- Job: joins the two straps of a hand-worn toy controller, and is moved by the wearer to change the fit.
- Straps: silicone, each 2.0 mm thick and 25 mm wide, lying one on the other.
- Holes: 3.0 mm, in one row along the middle at a pitch of 7.8 mm. One strap has three, the other twelve.
- It goes in by hand from one side through both straps and must stay put, with no tool and no second piece.
- Load: a tug of 20 N along the straps.
- It lies against the hand, so it should be flat on that side.
- 200,000 a year.

Three studs on a plate use all three holes of the thumb strap, which shares the tug and keeps the straps in line.

The studs are 2.9 mm thick with necks 4.0 mm long, the thickness of both straps. Their heads are 4.2 mm across, so the silicone has to stretch 40% to let them through. The heads taper to 2.3 mm at the tip, which finds the hole easily. The plate is 25 x 7.8 x 1.3 mm with round ends and a flat back.

Each stud takes 6.7 N. The two straps pull 2 mm apart, so it bends with 13.4 N mm at the root: 13.4 / 2.39 mm³ = 5.6 MPa, low for ABS.

It is injection moulded with the parting plane through the studs' axes. Both halves then draw off sideways past the heads, and no slides are needed.

The part in build123d (millimetres):

```python
"""Stud plate."""

from functools import cache
from build123d import *

DRAFT = 1.0
STRAP_T = 2.0
STRAP_PITCH = 7.8
STUD_HOLES = (2, 3, 4)
STUD_D, STUD_HEAD_D, STUD_HEAD_H, STUD_PLATE = 2.9, 4.2, 1.6, (25.0, 8.0, 1.3)


def drafted(sketch, z0, z1, draft=DRAFT):
    """The sketch, laid at z0 and drawn toward z1 with draft."""
    face = sketch.faces()[0]
    if face.normal_at().Z * (z1 - z0) < 0:
        face = -face
    with BuildPart() as prism:
        extrude(Pos(0, 0, z0) * face, amount=abs(z1 - z0), taper=draft)
    return prism.part


def pad(w, l, r=0, at=(0, 0)):
    with BuildSketch() as sketch:
        with Locations(at):
            RectangleRounded(w, l, r) if r else Rectangle(w, l)
    return sketch.sketch


def turned_part(*points):
    """A solid of revolution about z through (r, z) points."""
    with BuildPart() as part:
        with BuildSketch(Plane.XZ):
            with BuildLine():
                Polyline(*points, close=True)
            make_face()
        revolve(axis=Axis.Z)
    return part.part


@cache
def make_stud_plate():
    """Its three studs are pushed through both straps, toward +y."""
    length, width, thick = STUD_PLATE
    r, head, neck = STUD_D / 2, STUD_HEAD_D / 2, 2 * STRAP_T
    with BuildPart() as plate:
        add([drafted(pad(length + 1, thick, 0, (0, -thick / 2)), 0, way * width / 2) for way in (-1, 1)])
        with BuildSketch(Plane.XZ):
            SlotOverall(length, width - 0.2)
        extrude(amount=thick + 1, both=True, mode=Mode.INTERSECT)
        with GridLocations(STRAP_PITCH, 0, len(STUD_HOLES), 1):
            add(Rot(-90, 0, 0) * turned_part((0, -0.5), (r, -0.5), (r, neck), (head, neck), (head, neck + 0.5), (r - 0.3, neck + STUD_HEAD_H), (0, neck + STUD_HEAD_H)))
    return plate.part


result = make_stud_plate()
```
